- Need: 40 a year, for left and right artificial hands. It covers the motors and circuit board under a thin silicone glove.
- Datum: wrist face x = 0, y = 0 in mid-hand, z toward the back. The palm's rim lies at z = 12, from x = 10.5.
- Skin to continue (x: half width, top): 12: 30, 28; 30: 36, 27; 50: 41, 27; 70: 42, 27; 97: 41, 26.
- Keep clear: gear housing up to z = 21.2 at x = 53 to 71, and its wheel up to z = 23.8 at x = 62, on either side of the middle.
- Knuckle block, x = 79 to 83.5: sides at y = ±38.5, top 24.5 in the middle and 21.2 near the sides. The cover ends with it.
- Two posts at x = 31, y = ±18.2, tops at z = 15, for thread-forming screws 2.2 x 6.5.
- Loads: knocks and the glove's squeeze. Opened for service.

Skin, posts and knuckle block are the same on both sides of the middle, so one symmetrical cover fits either hand.

It is sintered in PA12: the double curve comes straight from the skin's sections, and 40 a year would not repay a mould. The wall is 2 thick, which keeps the inside near z = 25 and clear of the gear housing and its wheel. A gap of 0.3 at the wrist end lets it drop in.

Over the knuckle block the cover isn't hollowed at 2 mm but cut to the block's own outline with 0.15 of play. It locates there, and the glove finds no step to sink into.

Only two screws hold it. At each, a 7 mm post comes down to z = 15, with 2 mm under the head, so 4.5 of the screw bites. The heads lie deep in their holes, where they can't wear the glove.

The model, in CadQuery:

```python
"""Hand back."""

import math
import cadquery as cq

SEAM = 0.3
CASE_END = 17
CRANK_Y = 12.5
HAND_ROWS = [(0.6, -28, 28, -28, 28, 2), (12, -30, 30, -28, 28, 2.2), (30, -36, 36, -31, 27, 2.4), (50, -41, 41, -27, 27, 2.7), (70, -42, 42, -18, 27, 3.2),
             (84, -42, 42, -10, 27, 4), (97, -41, 41, -3, 26, 5)]
HAND_WALL, PALM_END, LID_FROM, LID_Z, WRIST_WALL = 2, 83.5, 10.5, 12, 9.8
FINGER_DRIVE = (62, -CRANK_Y, -2)
THUMB_DRIVE = (61.7, 14, -11)
LID_SCREWS = (31, 18.2)
CARRIER_X = FINGER_DRIVE[0] + CASE_END
CARRIER_HALF = 38.5
CARRIER_PLAY = 0.15
CARRIER_OUTLINE = [(8 - CARRIER_HALF, -1, 8), (1, -14.5, -5.5), (*THUMB_DRIVE[1:], 7.5), (26, -0.7, -4.2), (CARRIER_HALF - 1, 4.5, 1), (CARRIER_HALF - 4, 17.2, 4), (0, 12.5, 12),
                   (4 - CARRIER_HALF, 17.2, 4)]


def slice_at(x, y0, y1, z0, z1, n, mid):
    """The outline across X at x: y0 to y1 wide at height mid, z0 to z1 high. n: 2 an ellipse, 3 full, 6 nearly square."""
    y, half, edges = (y0 + y1) / 2, (y1 - y0) / 2, []
    for high in (z1 - mid, z0 - mid):
        turns = [k * math.pi / 400 for k in range(401)]
        rise = [abs(math.sin(t)) ** (2 / n) if 0 < k < 400 else 0 for k, t in enumerate(turns)]
        fine = [cq.Vector(x, y + half * math.copysign(abs(math.cos(t)) ** (2 / n), math.cos(t)), mid + high * r) for t, r in zip(turns, rise)]
        run = [0]
        for a, b in zip(fine, fine[1:]):
            run.append(run[-1] + (b - a).Length)
        points = [fine[0]]
        for k in range(1, 12):
            s = run[-1] * k / 12
            i = sum(r <= s for r in run) - 1
            points.append(fine[i] + (fine[i + 1] - fine[i]) * ((s - run[i]) / (run[i + 1] - run[i])))
        points.append(fine[-1])
        ways = [cq.Vector(0, 0, math.copysign(run[-1] / 12, way * high)) for way in (1, -1)]
        edges.append(cq.Edge.makeSpline(points, tangents=ways, parameters=list(range(13)), scale=False))
    return cq.Wire.assembleEdges(edges)


def even(rows):
    """Rows at even steps, on curves that pass through the given ones and never overshoot them: a loft through uneven sections bulges."""
    steps = [math.hypot(b[0] - a[0], max(abs(v - u) for u, v in zip(a[1:5], b[1:5]))) for a, b in zip(rows, rows[1:])]
    rates = [[(v - u) / h for u, v in zip(a, b)] for a, b, h in zip(rows, rows[1:], steps)]
    slopes = [rates[0], *([2 * p * q / (p + q) if p * q > 0 else 0 for p, q in zip(a, b)] for a, b in zip(rates, rates[1:])), rates[-1]]
    out, count = [], 26
    for i in range(count):
        s, k = i * sum(steps) / (count - 1), 0
        while k < len(steps) - 1 and s > steps[k]:
            s, k = s - steps[k], k + 1
        t, h = s / steps[k], steps[k]
        out.append([(1 + 2 * t) * (1 - t) ** 2 * a + t * (1 - t) ** 2 * h * p + t * t * (3 - 2 * t) * b + t * t * (t - 1) * h * q
                    for a, b, p, q in zip(rows[k], rows[k + 1], slopes[k], slopes[k + 1])])
    return out


def laid(rows, wall, past):
    rows = [(*r, (r[3] + r[4]) / 2) for r in rows]
    if wall:
        def slope(k, i):
            a, b = rows[max(k - 1, 0)], rows[min(k + 1, len(rows) - 1)]
            return (b[i] - a[i]) / (b[0] - a[0])

        inner = [(r[0], *(r[i] + wall * math.hypot(1, slope(k, i)) * (1 if i % 2 else -1) for i in range(1, 5)), *r[5:]) for k, r in enumerate(rows)]
        first, last = inner[0], inner[-1]
        rows = [(first[0] - past, *first[1:]), *inner[1:-1], (last[0] + past, *last[1:])]
    return even(rows)


def body(rows, wall=0.0, past=1.0):
    """A smooth solid along X through rows (x, y0, y1, z0, z1, n). With wall: the room inside."""
    return cq.Workplane(obj=cq.Solid.makeLoft([slice_at(*r) for r in laid(rows, wall, past)]))


def belt(circles, plane):
    """The outline of a belt that runs anticlockwise round circles (x, y, r); a negative r lies outside the belt."""
    spans = []
    for (x0, y0, r0), (x1, y1, r1) in zip(circles, [*circles[1:], circles[0]]):
        a = math.atan2(y1 - y0, x1 - x0) - math.acos((r0 - r1) / math.hypot(x1 - x0, y1 - y0))
        spans.append([(x + r * math.cos(a), y + r * math.sin(a)) for x, y, r in ((x0, y0, r0), (x1, y1, r1))])
    outline = plane.moveTo(*spans[0][0])
    for (_, b), (c, _) in zip(spans, [*spans[1:], spans[0]]):
        outline = outline.lineTo(*b).tangentArcPoint(c, relative=False)
    return outline.close()


def lid_rods(d, z0, z1):
    """Rods at the places of the lid's screws."""
    x, y = LID_SCREWS
    return cq.Workplane("XY", origin=(0, 0, z0)).pushPoints([(x, y), (x, -y)]).circle(d / 2).extrude(z1 - z0)


def pan_seat(part, d, z, depth, above=12):
    """In a printed wall: the way of a thread-forming screw whose head bears at the height z."""
    return part.cut(lid_rods(d + 0.4, z - depth, z)).cut(lid_rods(2 * d + 0.4, z, z + above))


room = (
    body(HAND_ROWS, HAND_WALL)
    .intersect(cq.Workplane("XY", origin=(WRIST_WALL, 0, 0)).box(CARRIER_X - WRIST_WALL, 100, 80, centered=(False, True, True)))
    .cut(lid_rods(7, LID_Z + 3, LID_Z + 23))
)
carrier = belt([(y, z, r + CARRIER_PLAY) for y, z, r in CARRIER_OUTLINE], cq.Workplane("YZ").workplane(offset=CARRIER_X - SEAM)).extrude(20)

part = (
    body(HAND_ROWS)
    .intersect(cq.Workplane("XY", origin=(LID_FROM + SEAM, 0, LID_Z)).box(PALM_END - LID_FROM - SEAM, 100, 40 - LID_Z, centered=(False, True, False)))
    .cut(room)
    .cut(carrier)
)
result = pan_seat(part, 2.2, LID_Z + 5, 3)
```
